- Holds a hinged door shut on a surveying instrument's side cover. There are two doors, for battery and sockets.
- Datum: the door's free edge at the front face; x runs from the door toward the fixed cover, y inward.
- Door: an oblique seat, 4.5 mm wide and 18.7 mm tall, from x -7.1, y 6.7 to x -9.7, y 10.4.
- Fixed cover: a pocket from x 1 to 3.2, 13.2 mm tall, with its floor at y 0.45.
- A sponge seal behind the door, squeezed by 0.6 mm, pushes it open.
- One gloved finger opens it; it snaps shut when the door is pushed.
- Opened daily for years, in sun and rain, -20 to +50 °C.
- No loose parts that could be lost in a field.
- 6,000 a year.

With no loose parts allowed, the latch is its own spring: one ASA moulding with a thin leaf. ASA stands sun and can be welded to a door of the same plastic by ultrasound, on the oblique seat. Two flat faces there would have no ridge to start the melt, which makes the weld weak and uneven. So the latch's face has a pointed ridge along its full height, 0.5 mm high and 1 mm wide, which melts away in the weld. Spread over the seat's 4.5 mm, it leaves a film of 0.5 × 1 / 2 / 4.5 = 0.06 mm. The door's seat stays flat.

From the seat a leaf 0.8 mm thick comes forward round the door's edge and ends in a nose, 12.4 mm wide, that drops into the pocket. Lifting the tip by 9° raises the nose by about 1.4 mm and frees it. If a leaf 1.3 mm thick bends over 6 mm, the strain is 0.157 / 6 × 0.65 = 1.7 %. ASA takes about 1.9 % once but only some 1.1 % repeatedly, so that is too thick for daily opening. At 0.8 mm the strain is 0.157 / 6 × 0.4 = 1.05 %. The seal's push draws the nose into the pocket, so the thinner leaf still holds. The margin is small, so cold opening has to be tested.

The latch is 18.5 mm tall and fills its seat. A raised rib, 15 mm long, gives the finger a hold. Apart from nose and rib the section is constant, so the mould parts at mid height, with 0.5° of draft to either side and no slides.

The model, in CadQuery:

```python
"""Door latch."""

import math
import cadquery as cq


def slope(angle):
    return math.tan(math.radians(angle))


LATCH_H = 18.5
LATCH_CATCH = 1


def turning(points):
    return 1 if sum(p[0] * q[1] - q[0] * p[1] for p, q in zip(points, [*points[1:], points[0]])) > 0 else -1


def outline(points, z=0):
    """A wire at height z through the corners (u, v) or (u, v, radius)."""
    points, runs = list(points)[::turning(points)], []
    for before, here, after in zip(points[-1:] + points[:-1], points, points[1:] + points[:1]):
        p, radius = cq.Vector(*here[:2]), here[2] if len(here) > 2 else 0
        if not radius:
            runs.append((p,))
            continue
        a, b = (cq.Vector(*before[:2]) - p).normalized(), (cq.Vector(*after[:2]) - p).normalized()
        half = a.getAngle(b) / 2
        reach = radius / math.tan(half)
        runs.append((p + a * reach, p + (a + b).normalized() * (radius / math.sin(half) - radius), p + b * reach))
    path = cq.Workplane("XY", origin=(0, 0, z)).moveTo(runs[0][0].x, runs[0][0].y)
    for i, run in enumerate(runs):
        if i > 0:
            path = path.lineTo(run[0].x, run[0].y)
        if len(run) > 1:
            path = path.threePointArc((run[1].x, run[1].y), (run[2].x, run[2].y))
    return path.close().val()


def inset(points, by):
    """The same corners with every side moved inward."""
    way, moved = turning(points), []
    for before, here, after in zip([points[-1], *points[:-1]], points, [*points[1:], points[0]]):
        p = cq.Vector(*here[:2])
        a, b = (p - cq.Vector(*before[:2])).normalized(), (cq.Vector(*after[:2]) - p).normalized()
        q = p + cq.Vector(-a.y - b.y, a.x + b.x) * (way * by / (1 + a.dot(b)))
        convex = 1 if a.cross(b).z * way > 0 else -1
        moved.append((q.x, q.y, max(here[2] - convex * by, 0.3)) if len(here) > 2 and here[2] else (q.x, q.y))
    return moved


def oblong(u0, u1, v0, v1, radius=0):
    return [(u0, v0, radius), (u1, v0, radius), (u1, v1, radius), (u0, v1, radius)]


def drafted(points, depth, draft):
    """An extrusion from the XY plane that narrows by the draft angle; a negative depth goes against the normal."""
    wires = [outline(points), outline(inset(points, abs(depth) * slope(draft)), depth)]
    return cq.Workplane(obj=cq.Solid.makeLoft(wires, True))


LATCH_SEAT = [(-7.1, 6.7), (-9.7, 10.4)]
WELD_RIDGE = [(-8.11, 8.14), (-7.99, 8.84), (-8.69, 8.96)]  # amid the seat, 0.5 high and 1 wide; it melts away in the weld
LATCH_TIP = LATCH_CATCH + 1.9
LATCH_SECTION = [(-11.2, 9.4, 0.5), (-5.5, -0.5, 4), (-2, -1.9), (LATCH_TIP, -2.8, 0.5), (LATCH_TIP, -1.3), (LATCH_CATCH + 0.8, 0.3), (LATCH_CATCH + 0.1, 0.3), (LATCH_CATCH + 0.1, -1.05), (-2, -1.03),
                 (-4.95, 0.14, 3.2), (-8.12, 5.66, 0.5), LATCH_SEAT[0], *WELD_RIDGE, LATCH_SEAT[1]]  # the leaf is 0.8 thick, with a radius at its root

latch = drafted(LATCH_SECTION, -LATCH_H / 2, 0.5).union(drafted(LATCH_SECTION, LATCH_H / 2, 0.5))
for way in (-1, 1):
    latch = latch.union(drafted(oblong(-1.6, -0.4, -3, -1.5, 0.5), way * 7.5, 0.5))  # finger rib
for way in (-1, 1):
    latch = latch.cut(
        cq.Workplane("XY")
        .box(6 - LATCH_CATCH, 2.2, 12 - 6.2, centered=(False, False, True))
        .translate((LATCH_CATCH, -1.2, way * (6.2 + 12) / 2))
    )

result = latch
```
